The handle and the motor of a transfer switch both turn one shaft, 90° each way from off. Positions count forward from the deck's face.
- Run in two bronze bushes of 8 bore, at -4 to 4 and 50 to 58.
- Carry the selector cam: bore 8, fixed by a 3 mm cross pin at 46. The motor drives this cam directly, through a clutch wheel that slides on the shaft between 7 and 39.
- Support the clutch spring's washer at 4.8, against 2.4 N.
- Drive an index cam at -10 to -4.5, through a flat 3 from the axis, and keep it from slipping off the back.
- Fit the handle's 6.3 square socket, which begins at 88 and is closed at 106. An M3 set screw at 96 must keep the handle on.
- All but the index cam go on from the front.
- Withstand 4.5 N m from a forced handle.
- 6,000 cycles without regreasing; 20,000 a year.

Since wheel and selector cam slide on from the front, the shaft has one diameter from end to end and no shoulder. It is turned from C45, 113 long, then milled and ground to 7.96, which leaves 0.04 in the bushes.

The handle's square is 6 across and 12 long. Its corners stay within the round, so the other parts pass over it. At its foot, 4.5 N m gives 4500/(0.208 × 6³) = 100 MPa in torsion, well within C45, though a proof test is still due. A countersunk dimple in one face takes the set screw's tip, so the handle can't be pulled off.

Two grooves of 6 diameter take standard clips. One carries the clutch spring's washer and the other keeps the index cam on. Both lie behind the selector cam, where neither the handle's nor the motor's torque passes, so they don't weaken the drive. The rear flat is 8.5 long and turns the index cam.

The model, in OpenSCAD:

```openscad
// Main shaft.

$fn = 96;

SHAFT_CLIP = [6, 0.75, 12, 0.7, 5.26];
SHAFT_D = 8;
SHAFT_START = -13;
SHAFT_END = 100;
SHAFT_SQUARE = 6;
SHAFT_FLAT = 7;
SHAFT_PLAY = 0.04;
SHAFT_CHAMFER = 0.5;
SHAFT_SQUARE_L = 12;
SHAFT_FLAT_L = 8.5;
CLIP_Z = 4.1;
CLIP_GROOVE_D = SHAFT_CLIP[0];
CLIP_GROOVE_W = SHAFT_CLIP[1];
CROSS_PIN_Z = 46;
CROSS_PIN_D = 3;
INDEX_HUB_Z = -10;
CLIP_ZS = [CLIP_Z, INDEX_HUB_Z - CLIP_GROOVE_W];
SET_SCREW_Z = 96;
// countersunk seat of the set screw in the shaft
DIMPLE_D = 4;
DIMPLE_HOLE_D = 2;
DIMPLE_DEPTH = 1.5;
eps = 0.01;

// A round bar along Z, chamfered at both ends.
module bar(diameter, start, end, chamfer) {
    r = diameter / 2;
    rotate_extrude()
        polygon([
            [0, start], [r - chamfer, start], [r, start + chamfer],
            [r, end - chamfer], [r - chamfer, end], [0, end]
        ]);
}

// A groove round the Z axis, from each start forward.
module groove(starts, diameter, width) {
    for (z = starts)
        translate([0, 0, z])
            linear_extrude(width)
                difference() {
                    circle(r = SHAFT_D);
                    circle(d = diameter);
                }
}

// A 90 degree countersink with its hole, from the XY plane up; the cone runs to its tip.
module dimple() {
    r = DIMPLE_D / 2;
    hole_r = DIMPLE_HOLE_D / 2;
    rotate_extrude()
        polygon([
            [0, -eps], [r + eps, -eps], [hole_r, r - hole_r],
            [hole_r, DIMPLE_DEPTH], [r - DIMPLE_DEPTH, DIMPLE_DEPTH], [0, r]
        ]);
}

difference() {
    bar(SHAFT_D - SHAFT_PLAY, SHAFT_START, SHAFT_END, SHAFT_CHAMFER);

    groove(CLIP_ZS, CLIP_GROOVE_D, CLIP_GROOVE_W); // DIN 6799

    // square of the handle
    translate([0, 0, SHAFT_END - SHAFT_SQUARE_L])
        linear_extrude(SHAFT_SQUARE_L + eps)
            difference() {
                circle(r = SHAFT_D);
                square(SHAFT_SQUARE, center = true);
            }

    // flat of the index cam
    translate([SHAFT_FLAT - SHAFT_D / 2, -SHAFT_D / 2, SHAFT_START - eps])
        cube([SHAFT_D, SHAFT_D, SHAFT_FLAT_L + eps]);

    // cross pin
    translate([0, 0, CROSS_PIN_Z])
        rotate([0, 90, 0])
            cylinder(d = CROSS_PIN_D, h = SHAFT_D, center = true);

    // seat of the set screw
    translate([0, -SHAFT_SQUARE / 2, SET_SCREW_Z])
        rotate([-90, 0, 0])
            dimple();
}
```
